Two actuators lift a boom, one on each side. Each rod's eye turns on a screw that is held at the boom's flank; this part supports the outer ends of both screws and ties them over the boom.

- Boom: square tube, 110 mm. Datum: its top face and centreline.
- Screw axis: 69 mm below the top face. Shoulder 20 mm across, ending 117.75 mm from the centreline under its head.
- Eyes: 30 mm wide, from 78 to 108 mm out.
- The actuators swing about 33° to either side of square to the boom. Their end caps lie below the eyes, reach 116 mm out and can come within 42 mm of the screw's axis.
- Leads pass 26 mm above the boom.
- Fixing: welded to the boom. Four gussets, 6 mm thick, one at each end of the part on either side, are welded to the boom's flank, the tie and the outer support. They reach 44 mm below the top face at the boom and 32 mm at the support.
- Load: 10 kN at each outer end, along the actuator.
- Outdoor use; 150 a year.

Both outer supports and the tie between them can be one strip, folded twice into an upside-down U that rests on the boom. It is 8 mm S235, 90 mm long, with an inner bend radius of 10. Pressure at each screw is 10,000 / (20 × 8) = 63 MPa.

The actuators push the legs up, 58 mm outside the boom's flanks. Alone, the top would bend there at 10,000 × 58 / (90 × 8² / 6) = 604 MPa, far above the steel's 235, so the boom must not be loaded without the gussets. The two on each side can take the whole moment at 10,000 × 58 / (2 × 6 × 44² / 6) = 150 MPa.

The legs stand from 109 to 117 mm out: 1 mm beside the eye and just under the screw's head. The top adds 8 mm to the boom, so the leads above still have 18 mm.

The end caps set the legs' lower ends. The legs stop 28 mm below the screw's axis, but at 33° a square corner would reach 47 to 49 mm from it and strike a cap at 42. Rounding the corners by 26 brings that down to about 39. Both seats are reamed to 20 in one pass, so that they line up.

The model, in OpenSCAD:

```openscad
// Saddle.

$fn = 96;

PLATE = 8;
LINK_PIN = 20;
SPINE_Y = 50;
LIFT_EYE = [742, 1210];
LINK_GRIP = 67;
LUG_Y = SPINE_Y + LINK_GRIP - PLATE;
BOOM_Z = 1224;
BOOM = [110, 110, 4];
BOOM_TOP = BOOM_Z + BOOM[0] / 2;
SADDLE_X = [698, 788];
SADDLE_LOW = 1182;
SADDLE_BEND = 10;
LUG_ROUND = 26;

half = LUG_Y + PLATE;
low = SADDLE_LOW - BOOM_TOP;
length = SADDLE_X[1] - SADDLE_X[0];
eps = 0.1;

// A flat-bottomed block with its two top corners rounded.
module arch(half, bottom, top, radius) {
    hull() {
        for (side = [-1, 1])
            translate([side * (half - radius), top - radius])
                circle(radius);
        translate([-half, bottom])
            square([2 * half, 1]);
    }
}

// The section of the bent sheet, with legs that run just past the low edge.
module folded() {
    difference() {
        arch(half, low - eps, PLATE, SADDLE_BEND + PLATE);
        arch(half - PLATE, low - 2 * eps, 0, SADDLE_BEND);
    }
}

// The saddle seen from the side: rounded lugs with the pin hole.
module side_profile() {
    difference() {
        hull() {
            for (z = [LUG_ROUND, length - LUG_ROUND])
                translate([low + LUG_ROUND, z])
                    circle(LUG_ROUND);
            square([PLATE + eps, length]);
        }
        translate([LIFT_EYE[1] - BOOM_TOP, LIFT_EYE[0] - SADDLE_X[0]])
            circle(d = LINK_PIN);
    }
}

module saddle() {
    intersection() {
        translate([0, 0, -eps])
            linear_extrude(length + 2 * eps)
                folded();
        translate([-half - eps, 0, 0])
            rotate([90, 0, 90])
                linear_extrude(2 * (half + eps))
                    side_profile();
    }
}

saddle();
```
